Design the carrier for the servo motor that drives a robot's lift screw by a toothed belt. The motor stands on top with its shaft down, and everything is measured from its axis. It has an 80 mm square flange 8 mm thick, a 70 mm pilot, and four M5 screws, 16 mm long, on a 90 mm circle at the corners. Its belt pulley, 52 mm across, turns just below the carrier. Four posts of 16 mm diameter, held by M8 screws from above, carry the unit; they stand 52 mm to either side of the axis and 30 mm before and behind it along the belt. The belt pulls the shaft with up to 500 N and must be tensioned by moving the motor at least 2 mm each way. Oil mist gets in. 200 a year.

The belt's pull has to go from the motor's pilot into four posts without letting the shaft lean, and the motor has to slide. A flat S235 plate, 128 × 94 × 10 mm, does both. It is laser-cut, then bored and tapped, and blackened against the mist.

The four post holes are slots, 9 × 15 mm, with the long way along the belt. That gives M8 screws 7 mm of travel, 3.5 mm each way. The slots' outer ends still have 9.5 mm of plate beyond them.

The pilot bore is 70.04 mm and goes right through with a lead-in. The 52 mm pulley passes it, so once the belt is off, the motor lifts out with its pulley on. The M5 threads are cut in the plate itself. A 16 mm screw through the 8 mm flange reaches 8 mm into the 10 mm plate, and its end does not come through towards the pulley.

The model, in CadQuery:

```python
"""Lift motor plate."""

import cadquery as cq

CLEAR = {3: 3.4, 4: 4.5, 5: 5.5, 6: 6.6, 8: 9, 10: 11, 12: 13.5}  # ISO 273 medium
LEAD_IN = 0.5
PILOT_PLAY = 0.04

M750 = {"pilot": 70, "pcd": 90, "screw": 5}
MOTOR_PLATE_T = 10
POSTS = [(-52, -30), (-52, 30), (52, -30), (52, 30)]
MOTOR_PLATE_L, MOTOR_PLATE_W = 128, 94

part = (
    cq.Workplane("XY")
    .box(MOTOR_PLATE_L, MOTOR_PLATE_W, MOTOR_PLATE_T, centered=(True, True, False))
    .edges("|Z")
    .fillet(6)
)

# A bore with a lead-in.
part = (
    part.faces(">Z")
    .workplane(origin=(0, 0, 0))
    .hole(M750["pilot"] + PILOT_PLAY)
    .faces(">Z")
    .edges(cq.selectors.RadiusNthSelector(-1))
    .chamfer(LEAD_IN)
)

part = (
    part.faces(">Z")
    .workplane(origin=(0, 0, 0))
    .polarArray(M750["pcd"] / 2, 45, 360, 4)
    .hole(M750["screw"])
)

# slots for the belt's tension
part = (
    part.faces(">Z")
    .workplane(origin=(0, 0, 0))
    .pushPoints(POSTS)
    .slot2D(CLEAR[8] + 6, CLEAR[8], 90)
    .cutThruAll()
)

result = part
```
